In a robot's largest joints, this adapter sits between the gear's turning output and the next link, and holds the tube through which the cables pass. Datum: the gear's output face, z outward.

- Gear output: a disc 76 in diameter with twelve M4 threads, 6 deep, on a 57 circle. A 35 shaft turning at motor speed stands 1 proud in its middle. Round the disc, the gear's fixed housing, 90 across, ends 1 behind the output face.
- Next link: bore 80 H7, seat at z = 4, a central hole of 22, ten M4 screws through both pieces into the gear, and a 3 mm dowel midway between two threads.
- The adapter must stay on the gear when the link is removed.
- Cable tube: end turned to 11.98, bore 10, bonded in from behind.
- Nylon mouth: 17 across, 2.5 high, bonded in front.
- Torque 137 N m at peak.
- 240 a year.

Two fits must share one axis, so this is a lathe part, turned in two set-ups and then drilled and reamed in a jig. I choose 7075-T6 because the plate is only 4 mm thick and still takes countersunk heads and a pressed dowel.

A skirt 0.8 mm deep centres it on the 76 mm disc, and the 79.98 mm rim pilots the link. Ten 4.5 mm holes pass the link's screws. Two countersunk screws of its own keep it on the gear when the link comes off.

Friction carries the torque: 137 / 0.0285 = 4800 N, or 3.2 kN of clamp per screw at a friction of 0.15, which an M4 can give.

Behind, a 37 mm recess 1.6 mm deep clears the fast shaft. The 21 mm hub holds 4.3 mm of tube. A 0.6 mm ledge stops the tube, and in front of it lies a 1.5 mm seat for the nylon mouth.

CAD program (CadQuery, mm):

```python
"""Output flange 25. The gear's output face lies at z = 21 here, and z points outward."""

import math
import cadquery as cq

FIT = 0.02
BOND = 0.05
PRESS = 0.011
LEAD_IN = 0.5
OUTPUT_FLANGE = 4
HUB_H = 4
SKIRT, SUNK = 0.8, 0.3  # how far the output flange reaches over the gear's output, and how deep its own screws lie
MOUTH_SEAT = 1.5
TUBE_STOP = 0.6
DOWEL_D = 3

tube_d, tube_bore, tube_seat = 13, 10, 12
screw, screw_clear = 4, 4.5
shaft = 35
out_z, out_d, out_pcd, out_n = 21, 76, 57, 12

flange_d, flange_z = out_d + 4, out_z + OUTPUT_FLANGE
mouth_d, hub_d = tube_d + 4, tube_d + 8
mouth_z = flange_z + HUB_H - MOUTH_SEAT


def circle_of(pcd, count, first=0):
    angles = [math.radians(first + k * 360 / count) for k in range(count)]
    return [(pcd / 2 * math.cos(a), pcd / 2 * math.sin(a)) for a in angles]


def screw_ring(pcd, count, own):
    """Two screws of each ring hold the module together by itself; the others join it to a link."""
    return [spot for k, spot in enumerate(circle_of(pcd, count)) if (k % (count // 2) == count // 4) == own]


def output_flange_outline():
    """Centred on the gear's output by its skirt; its rim is the next link's pilot, and its hub holds the cable tube and the tube's mouth."""
    skirt, relief, top = out_z - SKIRT, out_z + 1.6, flange_z + HUB_H
    inner_r, rim_r = (out_d + FIT) / 2, (flange_d - FIT) / 2
    hub_r, mouth_r, seat_r = hub_d / 2, (mouth_d + BOND) / 2, (tube_seat + FIT) / 2
    return [
        (inner_r, skirt + 0.1), (inner_r + 0.1, skirt),
        (rim_r, skirt), (rim_r, flange_z - LEAD_IN), (rim_r - LEAD_IN, flange_z),
        (hub_r, flange_z), (hub_r, top - LEAD_IN), (hub_r - LEAD_IN, top),
        (mouth_r + 0.3, top), (mouth_r, top - 0.3), (mouth_r, mouth_z),
        (tube_bore / 2, mouth_z), (tube_bore / 2, mouth_z - TUBE_STOP),
        (seat_r, mouth_z - TUBE_STOP), (seat_r, relief + 0.3), (seat_r + 0.3, relief),
        (shaft / 2 + 1, relief), (shaft / 2 + 1, out_z), (inner_r, out_z),
    ]


sink = round(2.24 * screw + 2 * SUNK + 0.05, 1)

flange = cq.Workplane("XZ").polyline(output_flange_outline()).close().revolve(360, (0, 0), (0, 1))

result = (
    flange
    .copyWorkplane(cq.Workplane("XY", origin=(0, 0, flange_z)))
    .pushPoints(screw_ring(out_pcd, out_n, False))
    .hole(screw_clear)
    .copyWorkplane(cq.Workplane("XY", origin=(0, 0, flange_z)))
    .pushPoints(screw_ring(out_pcd, out_n, True))
    .cskHole(screw_clear, sink, 90)
    .copyWorkplane(cq.Workplane("XY", origin=(0, 0, flange_z)))
    .pushPoints(circle_of(out_pcd, 1, 180 / out_n))
    .hole(DOWEL_D - PRESS)
)
```
